Two screws in the roof of a toy's motor box sit at the bottom of deep wells. Each well needs a cover that keeps dirt and curious fingers out and looks finished.

- The well is 4.7 mm across, straight for its first 3 mm, and opens in a flat roof of hard plastic. Below that it narrows slightly.
- A turret rises 5.3 mm from the well's axis. On the other side the roof is flat for 3.1 mm, then rounds down to the box's edge.
- The toy shakes at about 72 Hz; the cover must not creep out.
- It goes in by thumb, and a fingernail must lift it for repair.
- Quantity: 60,000 a year, two to each toy.

A soft plug can hold by its own squeeze, so I mould it in TPE and need no thread or catch. The stem is 4.75 mm across, just over the well, and a rounded ring halfway down stands 0.2 mm a side beyond the well's wall. That ring does the holding.

The stem is hollow, with a wall of about 1 mm, so the ring can give way inward as the plug goes in. The soft ring also strips out of the mould without a slide. At 2.8 mm long the stem stays within the straight part of the well.

The head is 6.4 mm across and 1.3 mm high. It overlaps the well by 0.85 mm all round, clears the turret, and gives a fingernail an edge to lift.

A child's nail can lift it too, and a plug 6.4 mm across and 4.1 mm long can choke a small child. The toy must not be sold for children under three, and its pack must carry the small-parts warning.

The model, in CadQuery:

```python
"""Screw plug. Soft plug for a front screw well, which a fingernail lifts out; the underside of its head lies on z = 0."""

import cadquery as cq

GRIP = 0.05  # the well is this much under the stem, against rattle; the ring does the holding
LEAD_IN = 0.3
RIB = 1
PLUG_D = 6.4
PLUG_H = 1.3
PLUG_L, PLUG_RING = 3, 0.2  # the ring stands this far beyond the well's wall
WELL_D = 4.7

head = cq.Workplane("XY").circle(PLUG_D / 2).extrude(PLUG_H).faces(">Z").edges().fillet(0.5)
stem = (
    cq.Workplane("XY")
    .circle((WELL_D + GRIP) / 2)
    .extrude(-(PLUG_L - 0.2))
    .faces("<Z")
    .edges()
    .chamfer(LEAD_IN)
)
ring = cq.Solid.makeTorus(WELL_D / 2 - 2 * PLUG_RING, 3 * PLUG_RING, cq.Vector(0, 0, -PLUG_L / 2))
hollow = cq.Solid.makeCone(
    WELL_D / 2 - RIB + 0.05,
    WELL_D / 2 - RIB - 0.05,
    PLUG_L - 0.2,
    pnt=cq.Vector(0, 0, -(PLUG_L - 0.2)),
)

plug = head.union(stem).union(cq.Workplane(obj=ring)).cut(cq.Workplane(obj=hollow))

result = plug
```
